- Function: turns the shaft of a four-digit mechanical counter in a laboratory pipette. It makes 2.5 turns for each turn of the gear that drives it.
- Datum: the upper face of the shelf through which the shaft rises; heights in mm.
- Shaft: stainless steel, ending at height 3.3. Its last 2.9 mm are knurled, Ø1.7. The pinion must turn with it and stay on it.
- Driving gear: PA6, 20 teeth, module 0.4, 20°, profile shift -0.3; axis 5.6 from the shaft, heights 4.5 to 7.2.
- Posts beside the shaft leave Ø4.7 clear.
- The shelf stands still and must not be rubbed.
- Torque: the dial's limit of 45 N mm, geared up ten times, gives 4.5 N mm here.
- Inside a closed handle, 4 to 40 °C.
- Quantity: 20,000 a year.

A ratio of 2.5 from 20 teeth leaves eight teeth, and their root circle is only Ø2.44. A bore for the shaft through them would leave a wall of 0.38 mm. The shaft is therefore gripped in a hub below the teeth, and the toothed part is solid.

- The hub is about Ø4.4, with 1.3 mm of wall round a Ø1.68 bore. The bore is 2.9 mm deep, the length of the knurl, and presses on it by 0.02 mm.
- The hub starts 0.4 mm above the shelf, so it does not rub, and ends 0.2 mm below the driving gear, which reaches over it.
- The teeth are 2.9 mm high and cover the driving gear's whole face.
- A shift of +0.3 thickens the roots. With the addendum cut to 0.85 module the tips are 0.19 mm wide; at a full module they would be 0.07.

It is injection moulded in POM, which runs well against the PA6 gear.

The model, in build123d:

```python
"""Counter pinion."""

from math import acos, cos, degrees, radians, sin, tan
from build123d import *

DRAFT = 0.6
HIGH_SHELF_Z = 170.5
SHELF = 2.5
MODULE = 0.4
PINION_TEETH = 8
RING_MODULE = 0.5
SHIFT = 0.3
BACKLASH = {MODULE: 0.06, RING_MODULE: 0.14}
KNURL_D = 1.7
SHAFT_TOP_Z = 176.3
PINION_HUB = 4.3
PINION_HUB_D = 4.4


def polar(radius, angle):
    return Vector(radius * cos(radians(angle)), radius * sin(radians(angle)))


def section(*points):
    """Half section of a round piece, from (radius, height) points."""
    return Face(Wire.make_polygon([(r, 0, z) for r, z in points]))


def gear(z, module, teeth, shift, addendum=1):
    """Involute outline at a height, with a tooth on +x."""
    pitch = module * teeth / 2
    base, tip, root = pitch * cos(radians(20)), pitch + module * (addendum + shift), pitch + module * (shift - 1.25)
    involute = lambda r: degrees(tan(acos(base / r)) - acos(base / r))
    half = lambda r: 90 / teeth + degrees((module * shift * tan(radians(20)) - BACKLASH[module] / 4) / pitch) + involute(pitch) - involute(max(r, base))
    flank = [max(base, root), (max(base, root) + tip) / 2, tip]
    edges = []
    for at in (k * 360 / teeth for k in range(teeth)):
        for side in (-1, 1):
            edges.append(Edge.make_three_point_arc(*(polar(r, at + side * half(r)) for r in flank)))
            if root < base:
                edges.append(Edge.make_line(polar(root, at + side * half(base)), polar(base, at + side * half(base))))
        edges.append(Edge.make_line(polar(tip, at - half(tip)), polar(tip, at + half(tip))))
        edges.append(Edge.make_line(polar(root, at + half(root)), polar(root, at + 360 / teeth - half(root))))
    return Face(Wire(edges)).moved(Pos(0, 0, z))


def peg(at, z0, z1, d, taper=DRAFT):
    """A drafted pin or core pin of diameter d at z0, narrowing toward z1."""
    return Pos(*tuple(at)[:2]) * Solid.revolve(section((0, z0), (d / 2, z0), (d / 2 - abs(z1 - z0) * tan(radians(taper)), z1), (0, z1)), 360, Axis.Z)


with BuildPart() as pinion:
    add(peg((0, 0), PINION_HUB, 0.4, PINION_HUB_D))
    extrude(gear(PINION_HUB, MODULE, PINION_TEETH, SHIFT, 0.85), 2.9)
    add(peg((0, 0), 0, SHAFT_TOP_Z - HIGH_SHELF_Z - SHELF, KNURL_D - 0.02, 0), mode=Mode.SUBTRACT)

result = pinion.part
```
